Each track of a carrier is driven by a sprocket on a short cross shaft, with a chainwheel overhung at the inboard end. Positions are in mm from the track's middle, outward positive.

- Sprocket hub: −73.76 to 20, bore 30, key 8 × 7 × 63 centred at −18.
- Inner bearing ring: −88.76 to −73.76, bore 25.
- Chainwheel: −118.76 to −88.76, hexagon bore 22. An M8 countersunk screw and cap at its free end must draw chainwheel, ring and hub together and fix them endways.
- Outer bearing ring: 73.76 to 100.76, bore 25. It must not take part in that.
- Fitting: slides in from outside, through a 44 mm hole in the beam.
- Torque: 223 N m peak, with 3.7 kN of chain pull at −114.2.
- Mud and water outside the bearings.
- 4,000 a year.

The worst section is the hexagon's inner end, 26 mm from the chain. Shear is 223,000 / (0.188 × 21.95³) = 112 MPa and bending 96,000 / (0.104 × 21.95³) = 87, about 213 MPa combined. The bending reverses with every turn, so I choose quenched and tempered 42CrMo4.

A 34.9 mm collar from 20 to 72.3 is the one stop. The end screw pulls chainwheel, bearing ring and hub against it. The collar ends 1.5 mm short of the outer ring, and the 30 mm seat 1.5 mm short of the inner one, so neither disturbs the clamping. Inboard of the collar the diameters only step down, so the shaft slides in from outside.

Turning makes the round sizes. The keyway, 4 mm deep, and the hexagon are milled. The hexagon is cut from the 25 mm journal. The shaft ends 0.5 mm inside the chainwheel, so the cap presses on the wheel and not on the shaft.

CAD program (FreeCAD, mm):

```python
"""Drive shaft. Along z, which is u, measured outward from the track's middle; the hub's keyway looks to +x, and a hexagon drives it from the chainwheel."""

import math
import FreeCAD as App
import Part
from FreeCAD import Vector

PLATE = 4.76
BEAM_U = 66
BEAM_OUT = BEAM_U + PLATE
JOURNAL_D = 25
END_THREAD = (20, 25)  # tapped and drilled depth in axles and drive shafts
INSERT_FROM = 3
NARROW_INSERT_W = 15  # CS205, in the inner housing
SHAFT_D, COLLAR_D, SHAFT_OUT, SHAFT_PLAY = 30, 34.925, 106, 0.02
INSERT_U = BEAM_OUT + INSERT_FROM
SHOULDER_U = INSERT_U - 1.5  # clear of both bearings: the end screw clamps chainwheel, inner bearing and hub against the collar
KEY_W = 8
KEY_H = 7
KEY_SINK = 4
HUB_KEY_L = 63
HUB_KEY_U = -18
HUB_TO = 20
CHAINWHEEL_L = 30
HEX_BORE = 22
HEX_PLAY = 0.05
CENTRE_D = 9
CHAIN_END_U = -INSERT_U - NARROW_INSERT_W - CHAINWHEEL_L
SHAFT_END_U = CHAIN_END_U + 0.5
X = Vector(1, 0, 0)
Z = Vector(0, 0, 1)


def slot(x, w, travel, u):
    """A slot's face, lying along z and square to x."""
    r, low, high = w / 2, u - travel / 2, u + travel / 2
    return Part.Face(Part.Wire([
        Part.LineSegment(Vector(x, r, low), Vector(x, r, high)).toShape(),
        Part.Arc(Vector(x, r, high), Vector(x, 0, high + r), Vector(x, -r, high)).toShape(),
        Part.LineSegment(Vector(x, -r, high), Vector(x, -r, low)).toShape(),
        Part.Arc(Vector(x, -r, low), Vector(x, 0, low - r), Vector(x, r, low)).toShape(),
    ]))


journal, seat, collar = (JOURNAL_D - SHAFT_PLAY) / 2, (SHAFT_D - SHAFT_PLAY) / 2, COLLAR_D / 2
half_section = [(0, SHAFT_END_U + CENTRE_D / 2 / math.tan(math.radians(30))), (CENTRE_D / 2, SHAFT_END_U), (journal - 1, SHAFT_END_U), (journal, SHAFT_END_U + 1), (journal, -SHOULDER_U),
                (seat - 1, -SHOULDER_U), (seat, -SHOULDER_U + 1), (seat, HUB_TO), (collar, HUB_TO), (collar, SHOULDER_U - 1), (collar - 1, SHOULDER_U),
                (journal, SHOULDER_U), (journal, SHAFT_OUT - 1), (journal - 1, SHAFT_OUT), (0, SHAFT_OUT)]
end = Vector(0, 0, SHAFT_END_U)

profile = Part.makePolygon([Vector(x, 0, z) for x, z in half_section + half_section[:1]])
shaft = Part.Face(profile).revolve(Vector(0, 0, 0), Z, 360)

keyway = slot(SHAFT_D / 2 - KEY_SINK, KEY_W, HUB_KEY_L - KEY_W, HUB_KEY_U).extrude(X * KEY_H)
shaft = shaft.cut(keyway)

hex_r = (HEX_BORE - HEX_PLAY) / 2 / math.cos(math.radians(30))
corners = [Vector(hex_r * math.cos(math.radians(60 * i)), hex_r * math.sin(math.radians(60 * i)), SHAFT_END_U) for i in range(6)]
hexagon = Part.Face(Part.makePolygon(corners + corners[:1])).extrude(Z * CHAINWHEEL_L)
shaft = shaft.cut(Part.makeCylinder(seat, CHAINWHEEL_L, end).cut(hexagon))

shaft = shaft.cut(Part.makeCylinder(8 / 2, END_THREAD[0], end))
shaft = shaft.cut(Part.makeCylinder(6.8 / 2, END_THREAD[1], end))

result = shaft.removeSplitter()
Part.show(result)
```
